Outer half of a controller housing worn under the wrist; 100 a year, IP22. Datum: centre of the circuit board's underside, z toward the skin.

- Board 46 × 32 × 1, held by four 2.2 mm screws at x −19 and 12.5, y ±13.2. They enter from the outer side on 5 mm washers and end in the lid.
- Cell 32 × 20 × 6 under the board, with 1.5 clear.
- Lid: outside 57.4 × 40, inside 53.8 × 36.4, centred at x 3.5, y 1.8. Its rim stops at z −1.7. From x −19 to 11 its fittings reach down to that rim.
- A wrist band, 20 × 1.5, is fixed to the +x end by a bar with two 2.2 × 9.5 screws at y ±6, z −5; 6.3 of each enters the wall.
- Its tail comes round the −x edge and buttons on the outer face by 2.2 mm holes at x −19 and −9.5, y ±6. One hand must open it.
- Nothing below z −14.

It is a tray and a buckle in one, with hooks facing away from the skin and a lip facing toward it. Sintered PA12 builds both without supports or tooling, and a sealer shuts its pores.

The floor is 1.2 thick and the walls 1.8. Four 4.8 mm bosses carry the board, so the screws clamp it against the lid and set the gap at the seam. The rim lies 1.0 below the lid's, for a soft gasket. A lip 0.8 thick centres the lid; it is cut down where the lid's fittings need room. Raised seats take the sealing washers, and the bar's screws end in blind bosses, so no screw hole is left open to the inside.

The band turns round a 3 mm edge on to four 2.2 mm pegs. Their 3.4 heads are set 0.2 toward the side on which the band bears. Guards 3 mm high flank the tail, and lips on them overhang it by 1.5. The lowest point is z −11.7.

The part in CadQuery (millimetres):

```python
"""Case. Its screws go in from the outer face. It is also the band's buckle: the tail is pulled round it, pressed on four pegs and thumbed in under the lips."""

import math
import cadquery as cq

LEAD_IN = 0.3
BAND_W = 20
BAND_T = 1.5
BAND_TOP_R, BAND_TOP_ANGLE, BAND_SIDE_R, BAND_FLAT = 33, 44, 19, 2
BAND_HOLE_D, BAND_HOLE_Y, BAND_HOLE_PITCH = 2.2, 6, 9.5
PEGGED_HOLES = (-9, -10)
BOARD_L = 46
BOARD_W = 32
BOARD_T = 1
BOARD_R = 2
BOARD_HOLE_D = 2.4
SCREWS_AT = [(x, y) for x in (-19, 12.5) for y in (-13.2, 13.2)]
CELL = (32, 20, 6)
CELL_GAP = 1.5
CASE_PLAY, CASE_WALL, CASE_FLOOR, LID_T, HEADROOM = 0.4, 1.8, 1.2, 1.6, 5.2
PORT_BAY = 3.6  # room on the elbow's side for the switch's cap, so that the board goes straight into the lid
FOAM_SQUEEZED = 1
CASE_RIM = -2.7
LIP_T, LIP_H, LIP_PLAY, LIP_GAP = 0.8, 1, 0.2, (-19, 11)  # the lip is low between these places, for the caps and the cell's leads
BOSS_D, PILOT_D, SCREW_SEAT_D, SCREW_SEAT_H = 4.8, 1.75, 5.6, 0.7
SCREW_L = 9.5
SCREW_TIP_ROOM = 0.6
CASE_EDGE_R = 3
PEG_HEAD_D, PEG_HEAD_T, PEG_HOOK = 3.4, 1, 0.2  # a head overhangs most on the side on which the band pulls
GUARD_W, GUARD_PLAY, GUARD_R, KEEPER, KEEPERS_X = 3, 0.3, 1.5, (10, 1.8, 1.2), (2, 22)  # guards stand over pegs and screws, and their lips keep the band's tail down
CLAMP = (3.4, 24, 6.4)
CLAMP_Z = -5
CLAMP_SQUEEZE = 0.3
CLAMP_SINK = 1.4
LOOM_BAY = 7


def station(track, s):
    """The place s along a track. A track is two lists of (length, bend), behind and ahead of its origin; a positive bend curves down."""
    x = z = slope = 0
    left = abs(s)
    for length, bend in (*track[s > 0], (math.inf, 0)):
        run = min(left, length)
        turn = math.radians(bend) * run / length
        chord = 2 * run / turn * math.sin(turn / 2) if turn else run
        x, z = x + chord * math.cos(slope + turn / 2), z - chord * math.sin(slope + turn / 2)
        slope, left = slope + turn, left - run
    way = 1 if s > 0 else -1
    return cq.Location((way * x, 0, z), (0, 1, 0), way * math.degrees(slope))


def spot(place, x=0, y=0, z=0):
    return cq.Vector((place * cq.Location((x, y, z))).toTuple()[0])


def bent(radius, angle, thickness):
    """A stretch of track along the middle of a sheet that is bent to an inner radius."""
    return math.radians(abs(angle)) * (radius + thickness / 2), angle


CASE_BOTTOM, LID_TOP = -CELL_GAP - CELL[2] - CASE_FLOOR, BOARD_T + HEADROOM + LID_T
CASE_START = -BOARD_L / 2 - CASE_PLAY - CASE_WALL
CASE_END = LOOM_BAY - CASE_START
LID_RIM, PORT_WALL = CASE_RIM + FOAM_SQUEEZED, BOARD_W / 2 + CASE_PLAY + PORT_BAY  # the inside of the wall that faces the elbow
BAND_BACK = [bent(BAND_TOP_R, BAND_TOP_ANGLE, BAND_T), (BAND_FLAT, 0)]
WRIST_HALF = [*BAND_BACK, bent(BAND_SIDE_R, 180 - BAND_TOP_ANGLE, BAND_T)]
WRIST_SIDE = spot(station((WRIST_HALF, WRIST_HALF), sum(length for length, _ in BAND_BACK)), z=-BAND_SIDE_R - BAND_T / 2)  # the centre of that side's arc
BOARD_AT = WRIST_SIDE + cq.Vector(BAND_SIDE_R - CASE_END, 0, -BAND_SIDE_R - LID_TOP)


def band_track():
    """On the thumb's side it runs along the tangent from the wrist to the case's lower edge; on the other it hangs straight."""
    to_edge = BOARD_AT + cq.Vector(CASE_START + CASE_EDGE_R + WRIST_SIDE.x, 0, CASE_BOTTOM + CASE_EDGE_R - WRIST_SIDE.z)
    drop = math.sqrt(to_edge.Length ** 2 - (BAND_SIDE_R - CASE_EDGE_R) ** 2)
    lean = math.degrees(math.atan2(-to_edge.z, -to_edge.x) - math.atan2(drop, BAND_SIDE_R - CASE_EDGE_R))
    return ([*BAND_BACK, bent(BAND_SIDE_R, 90 - BAND_TOP_ANGLE + lean, BAND_T), (drop, 0), bent(CASE_EDGE_R, 90 - lean, BAND_T)],
            [*BAND_BACK, bent(BAND_SIDE_R, 90 - BAND_TOP_ANGLE, BAND_T)])


BAND_TRACK = band_track()
CLAMP_SCREW_X = BAND_T - CLAMP_SQUEEZE + CLAMP[0] - CLAMP_SINK


def case_block(offset, bottom, top):
    """The board's outline with the bays for loom and ports, grown by the board's play and a further offset, as a block between two heights."""
    grow = CASE_PLAY + offset
    return (
        cq.Workplane("XY", origin=(LOOM_BAY / 2, PORT_BAY / 2, bottom))
        .rect(BOARD_L + LOOM_BAY + 2 * grow, BOARD_W + PORT_BAY + 2 * grow)
        .extrude(top - bottom)
        .edges("|Z").fillet(BOARD_R + grow)
    )


def boss_ribs(places):
    """A rib from each of these bosses to the nearer long wall."""
    ribs = cq.Workplane("XY")
    for x, y in places:
        wall = PORT_WALL if y > 0 else PORT_BAY - PORT_WALL
        ribs.add(
            cq.Workplane("XY", origin=(x, (y + wall) / 2, floor))
            .box(CASE_FLOOR, abs(wall - y) + CASE_WALL / 2, CASE_RIM - floor, centered=(True, True, False))
        )
    return ribs


def band_peg():
    """Points away from the wrist, down from the case's outer face."""
    head = (
        cq.Workplane("XY", origin=(PEG_HOOK, 0, -BAND_T - 0.1))
        .circle(PEG_HEAD_D / 2).extrude(-PEG_HEAD_T)
        .faces("<Z").edges().fillet(PEG_HEAD_T - 0.1)
    )
    return cq.Workplane("XY").circle(BAND_HOLE_D / 2).extrude(-BAND_T - LEAD_IN).union(head)


floor, lane, guard_h = CASE_BOTTOM + CASE_FLOOR, BAND_W / 2 + GUARD_PLAY, BAND_T + GUARD_PLAY + KEEPER[2]
pegs = [(station(BAND_TRACK, k * BAND_HOLE_PITCH).toTuple()[0][0] - BOARD_AT.x, side * BAND_HOLE_Y, CASE_BOTTOM) for k in PEGGED_HOLES for side in (-1, 1)]
peg, clamp_pilot = band_peg(), SCREW_L - CLAMP_SCREW_X + SCREW_TIP_ROOM
first, second, clear = SCREWS_AT[0][0], SCREWS_AT[-1][0], SCREW_SEAT_D / 2 + GUARD_PLAY

hollow = (
    case_block(0, floor, CASE_RIM - CASE_FLOOR)
    .faces("<Z").edges().fillet(CASE_EDGE_R - CASE_WALL)
    .union(case_block(-LIP_PLAY - LIP_T, CASE_RIM - CASE_FLOOR, CASE_RIM - CASE_FLOOR + LID_TOP))
)

case = case_block(CASE_WALL, CASE_BOTTOM, CASE_RIM).faces("<Z").edges().fillet(CASE_EDGE_R)

# The lip, which holds the gasket in place and centres the lid
lip = (
    case_block(-LIP_PLAY, CASE_RIM, CASE_RIM + FOAM_SQUEEZED + LIP_H)
    .faces(">Z").edges().chamfer(LEAD_IN)
)
lip_gap = (
    cq.Workplane("XY", origin=(LIP_GAP[0], 0, LID_RIM))
    .box(LIP_GAP[1] - LIP_GAP[0], 2 * BOARD_W, 2 * LIP_H, centered=(False, True, False))
)
case = case.union(lip).cut(lip_gap).cut(hollow)

# Bosses under the board, and seats for the screws' washers
case = (
    case.union(boss_ribs(SCREWS_AT))
    .union(cq.Workplane("XY").pushPoints(SCREWS_AT).circle(BOSS_D / 2).extrude(floor))
    .union(
        cq.Workplane("XY", origin=(0, 0, floor))
        .pushPoints(SCREWS_AT).circle(SCREW_SEAT_D / 2).extrude(-CASE_FLOOR - SCREW_SEAT_H)
    )
    .cut(cq.Workplane("XY").pushPoints(SCREWS_AT).circle(BOARD_HOLE_D / 2).extrude(2 * CASE_BOTTOM))
)

# Bosses for the screws of the band's clamp
for y in (-BAND_HOLE_Y, BAND_HOLE_Y):
    case = case.union(
        cq.Workplane("YZ", origin=(CASE_END - CASE_WALL, 0, 0))
        .moveTo(y - BOSS_D / 2, floor)
        .lineTo(y - BOSS_D / 2, CLAMP_Z)
        .threePointArc((y, CLAMP_Z + BOSS_D / 2), (y + BOSS_D / 2, CLAMP_Z))
        .lineTo(y + BOSS_D / 2, floor)
        .close()
        .extrude(CASE_WALL - clamp_pilot - CASE_FLOOR)
    )
case = (
    case.copyWorkplane(cq.Workplane("YZ", origin=(CASE_END, 0, 0)))
    .pushPoints([(-BAND_HOLE_Y, CLAMP_Z), (BAND_HOLE_Y, CLAMP_Z)])
    .cskHole(PILOT_D, PILOT_D + 2 * LEAD_IN, 90, clamp_pilot)
)

# Pegs, guards and lips for the band's tail
for place in pegs:
    case = case.union(peg.translate(place))
for side in (-1, 1):
    for start, end in ((first + clear, second - clear), (second + clear, CASE_END - CASE_EDGE_R)):
        case = case.union(
            cq.Workplane("XY", origin=(start, side * (lane + GUARD_W / 2), CASE_BOTTOM - guard_h))
            .box(end - start, GUARD_W, guard_h, centered=(False, True, False))
            .faces("<Z").edges("|Y").fillet(GUARD_R)
        )
case = case.union(
    cq.Workplane("XY", origin=(0, 0, CASE_BOTTOM - guard_h))
    .pushPoints([(x, side * lane) for x in KEEPERS_X for side in (-1, 1)])
    .slot2D(KEEPER[0], 2 * KEEPER[1])
    .extrude(KEEPER[2])
)

result = case
```
